- Carries three gripping fingers on a spindle. Datum: the spindle's front face.
- Spindle: 51.97 mm flange, 8 mm thick; three M5 threads on a 42 mm circle; a 4 mm radial slot on that circle, 60° from a thread, for clocking. A still nose ends 12.5 mm behind.
- Finger pivots: 57 mm ahead, 17.5 mm off the axis, at 120°; pins 4 × 24 mm. Fingers are 12.5 mm wide and reach 19.4 mm behind the pivots.
- A sliding spider has a 15 mm hub, 12 mm long, and three arms 12.4 mm wide within 27 mm diameter. The head must guide the arms, and stop their rear faces 20 mm ahead.
- Loads: 1.4 kN outward per pivot, 739 N on the stop, 5 N m.
- It must pass a 57 mm bore, and come off from the front.
- Splashes. 500 a year.

At 56 mm diameter the head just passes the bore. I turn it from C45, mill the slots, and chrome it against wear and splashes.

A 52 mm recess, 12 mm deep, centres it on the spindle's flange. One dowel only clocks it. Three M5 screws enter from the front, with their heads sunk in the notches between the fingers.

Each finger stands in a 12.6 mm slot between two ears 6.7 mm thick. A pivot's 1.4 kN puts 700 N on each ear, about 31 MPa under the pin. An M3 hole in the front face takes a set screw to lock each pin.

The slots run on inside as pockets, 43 mm deep from the front, which guide the spider's arms. They end in a floor 4 mm thick, 20 mm ahead of the spindle, and that floor is the stop. A 17 mm bore passes the hub, and a 32 mm cavity behind gives it room when it comes back.

The part in CadQuery (millimetres):

```python
"""Head. z = 0 is its rear face, 12 mm behind the spindle's front face; z points toward the fingers' tips, x toward the first finger."""

import math
import cadquery as cq

EDGE = 0.5  # broken edges and lead-ins
LEAD_IN = 0.3  # at the mouths of small holes and forks
CLEAR_HOLE = {4: 4.5, 5: 5.5, 6: 6.6}
DRILL_POINT = 140
CYLINDER_STROKE = 9
SHUT_STROKE = 1  # the spider's travel forward from SPIDER_X
OPEN_STROKE = CYLINDER_STROKE - SHUT_STROKE
PLATE_T = 15
CAGE_L = 133
HOUSING_X, HOUSING_L = PLATE_T + CAGE_L, 75
HEAD_GAP = 0.5  # to the housing's nose
HEAD_X, HEAD_D, HEAD_L, HEAD_CHAMFER = HOUSING_X + HOUSING_L + HEAD_GAP, 56, 75, 5.5
EARS_W, EARS_L, NOTCH_R = 26, 19.5, 8
EAR_FLAT = math.sqrt(HEAD_D**2 - EARS_W**2) / 2  # the flat runs out at the ears' sides
SLOT_W, SLOT_L = 12.6, 28.5
SPIGOT_D, SPIGOT_DEEP = 52, 12
CAVITY_D, CAVITY_DEEP, THROAT_D = 32, 28, 17
POCKET_R = 21
HEAD_PCD = 42
HEAD_SCREW = 5
HEAD_SCREW_GRIP = 33
HEAD_CBORE_D = 9
HEAD_SCREW_TURN = 60  # from the first finger, under which the dowel stands
DOWEL_REAMED, DOWEL_DRILLED, DOWEL_DRILL = 7, 8.5, 3.8
PIVOT_R, PIVOT_BACK = 17.5, 6
PIVOT_X = HEAD_X + HEAD_L - PIVOT_BACK
PIN_PRESS_D = 3.99  # 4 N7: it grips an h6 pin by 0.016 at most
PIN_SLIP_D = 4.02
PIN_SCREW = 3
PIN_SCREW_SIDE = 9.7
FINGERS = 3
HEEL = (-15, 3.5)
FINGER_TILT = math.radians(4)  # the tips lean inward
LINK_L = 15
SPIDER_PIN_R = 8
SPIDER_PIN_AT = 21
SPIDER_HUB_L = 12
HEEL_AT = (
    PIVOT_X + HEEL[0] * math.cos(FINGER_TILT) + HEEL[1] * math.sin(FINGER_TILT),
    PIVOT_R - HEEL[0] * math.sin(FINGER_TILT) + HEEL[1] * math.cos(FINGER_TILT),
)
LINK_ANGLE = math.asin((HEEL_AT[1] - SPIDER_PIN_R) / LINK_L)
SPIDER_PIN_X = HEEL_AT[0] - LINK_L * math.cos(LINK_ANGLE)
SPIDER_X = SPIDER_PIN_X - SPIDER_PIN_AT
POCKET_L = round(HEAD_X + HEAD_L - SPIDER_X - SPIDER_HUB_L + OPEN_STROKE, 1)  # wide open, the spider's arms land on the pockets' floors: no link is pulled in line with its heel
FINGER_TURNS = [k * 360 / FINGERS for k in range(FINGERS)]


def turned(points):
    """A turned piece from half its section, in (radius, z) points."""
    return cq.Workplane("XZ").polyline(points).close().revolve(360, (0, 0), (0, 1))


def blind_hole(d, deep, drill, drilled):
    """A tapped or reamed hole that runs down from z = 0, with the drill's hole and point beyond it."""
    point = drill / 2 / math.tan(math.radians(DRILL_POINT / 2))
    return turned([(0, 0), (d / 2, 0), (d / 2, -deep), (drill / 2, -deep), (drill / 2, -drilled), (0, -drilled - point)])


def led_in(d, deep):
    """A plain hole that runs down from z = 0, with a lead-in at its mouth."""
    return turned([(0, 0), (d / 2 + LEAD_IN, 0), (d / 2, -LEAD_IN), (d / 2, -deep), (0, -deep)])


def flared(width, length):
    """The lead-in along both edges of a slot that opens at z = 0 and runs along +x."""
    w = width / 2
    return (
        cq.Workplane("YZ")
        .polyline([(-w - LEAD_IN, 0), (-w, -LEAD_IN), (w, -LEAD_IN), (w + LEAD_IN, 0)])
        .close()
        .extrude(length)
    )


def star(arm_w, reach, corner_r, edge, height):
    """Three arms, the first along +x, with round inside corners; edge chamfers the outer ones."""
    w = arm_w / 2
    arm = [(w / math.tan(math.pi / FINGERS), -w), (reach - edge, -w), (reach, -w + edge), (reach, w - edge), (reach - edge, w)]
    points = []
    for turn in FINGER_TURNS:
        c, s = math.cos(math.radians(turn)), math.sin(math.radians(turn))
        points += [(x * c - y * s, x * s + y * c) for x, y in arm]
    return (
        cq.Workplane("XY")
        .polyline(points)
        .close()
        .extrude(height)
        .edges("|Z")
        .sort(lambda e: math.hypot(e.Center().x, e.Center().y))[:FINGERS]
        .fillet(corner_r)
    )


head = turned([
    (SPIGOT_D / 2 + EDGE, 0),
    (HEAD_D / 2 - LEAD_IN, 0),
    (HEAD_D / 2, LEAD_IN),
    (HEAD_D / 2, HEAD_L - HEAD_CHAMFER),
    (HEAD_D / 2 - HEAD_CHAMFER, HEAD_L),
    (THROAT_D / 2 + EDGE, HEAD_L),
    (THROAT_D / 2, HEAD_L - EDGE),
    (THROAT_D / 2, CAVITY_DEEP),
    (CAVITY_D / 2, CAVITY_DEEP),
    (CAVITY_D / 2, SPIGOT_DEEP + EDGE),
    (CAVITY_D / 2 + EDGE, SPIGOT_DEEP),
    (SPIGOT_D / 2, SPIGOT_DEEP),
    (SPIGOT_D / 2, EDGE),
])
front = cq.Workplane("XY", origin=(0, 0, HEAD_L))

# notches between the pairs of ears
notches = cq.Workplane("XY").circle(HEAD_D).extrude(EARS_L).cut(star(EARS_W, EAR_FLAT, NOTCH_R, EDGE, EARS_L))
head = head.cut(notches.translate((0, 0, HEAD_L - EARS_L)))

# the fingers' slots, each with a flat across its mouth
side = [(0, SLOT_W / 2), (EAR_FLAT - EDGE, SLOT_W / 2), (EAR_FLAT, SLOT_W / 2 + EDGE), (EAR_FLAT, HEAD_D / 2), (HEAD_D, HEAD_D / 2)]
slot = front.polyline([(x, -y) for x, y in side] + side[::-1]).close().extrude(-SLOT_L)

# the slots run on inside, where they guide the spider, shut in its pins and end its way back
pocket = front.center(POCKET_R / 2, 0).slot2D(POCKET_R, SLOT_W).extrude(-POCKET_L)

pin_hole = (
    led_in(PIN_SLIP_D, EARS_W)
    .rotate((0, 0, 0), (1, 0, 0), -90)
    .translate((PIVOT_R, EARS_W / 2, HEAD_L - PIVOT_BACK))
)
flare = flared(SLOT_W, HEAD_D / 2).translate((0, 0, HEAD_L))
pin_screw = front.center(PIVOT_R, PIN_SCREW_SIDE).circle(PIN_SCREW / 2).extrude(-PIVOT_BACK)

for tool in (slot, pocket, pin_hole, flare, pin_screw):
    for turn in FINGER_TURNS:
        head = head.cut(tool.rotate((0, 0, 0), (0, 0, 1), turn))

head = (
    head.copyWorkplane(cq.Workplane("XY", origin=(0, 0, HEAD_L)))
    .polarArray(HEAD_PCD / 2, HEAD_SCREW_TURN, 360, FINGERS)
    .cboreHole(CLEAR_HOLE[HEAD_SCREW], HEAD_CBORE_D, HEAD_L - SPIGOT_DEEP - HEAD_SCREW_GRIP)
)

dowel_hole = blind_hole(PIN_PRESS_D, DOWEL_REAMED, DOWEL_DRILL, DOWEL_DRILLED)
head = head.cut(dowel_hole.rotate((0, 0, 0), (1, 0, 0), 180).translate((HEAD_PCD / 2, 0, SPIGOT_DEEP)))

result = head
```
